Where an 11.95 mm shaft leaves a flameproof enclosure, this part forms the narrow gap that cools escaping flame: at least 25 mm long, with no more than 0.3 mm of play on the diameter. The shaft turns at up to 180 rpm in ball bearings on either side and may run 0.05 mm off centre, yet must not rub. The aluminium cover that holds the part has an 18 mm bore, 23.5 mm long, which opens on the enclosure's side into a 26 mm recess with 2.5 mm free before the bearing, and on the outer side into a lip seal's seat that must stay clear; 900 a year.

Length and gap are the whole task, since the bearings carry the shaft. The bush is 25.5 mm long, and its lead-ins are only 0.2 mm so that 25.1 mm of full bore remains. The bore is 12.2 mm: 0.125 mm a side round the shaft, a little less once the bush is pressed in. That still clears the 0.05 mm the shaft may stray and stays below the 0.3 mm limit.

The outside is 18.04 mm for a press fit in the 18 mm bore, with a tapered nose to start it. A 22 × 2 mm flange lies on the recess's floor. It sets the depth, leaves 0.5 mm to the bearing, and faces inward, so pressure from inside seats the bush. The other end finishes flush with the seal's seat.

Phosphor bronze is chosen because it would not seize or spark on the steel shaft if a worn bearing let them touch. It is turned from bar in one chucking.

CAD program (CadQuery, mm):

```python
"""Shaft bush."""

import cadquery as cq

BUSH_D, BUSH_PRESS, BUSH_BORE, BUSH_LEAD, BUSH_FLANGE_D, BUSH_FLANGE_T, BUSH_L = 18, 0.04, 12.2, 0.2, 22, 2, 25.5


def half_section(outline):
    return cq.Workplane("XZ").polyline([(d / 2, z) for d, z in outline]).close()


def bore_outline(bore, length, lead=0.5):
    """A through bore with a lead-in at each end."""
    return [(bore + 2 * lead, 0), (bore, lead), (bore, length - lead), (bore + 2 * lead, length)]


BUSH_OUTLINE = [(BUSH_FLANGE_D, 0), (BUSH_FLANGE_D, BUSH_FLANGE_T), (BUSH_D + BUSH_PRESS, BUSH_FLANGE_T), (BUSH_D + BUSH_PRESS, BUSH_L - 1), (BUSH_D - 0.5, BUSH_L)]

bush = half_section([*BUSH_OUTLINE, *reversed(bore_outline(BUSH_BORE, BUSH_L, BUSH_LEAD))]).revolve(360, (0, 0, 0), (0, 1, 0))

result = bush
```
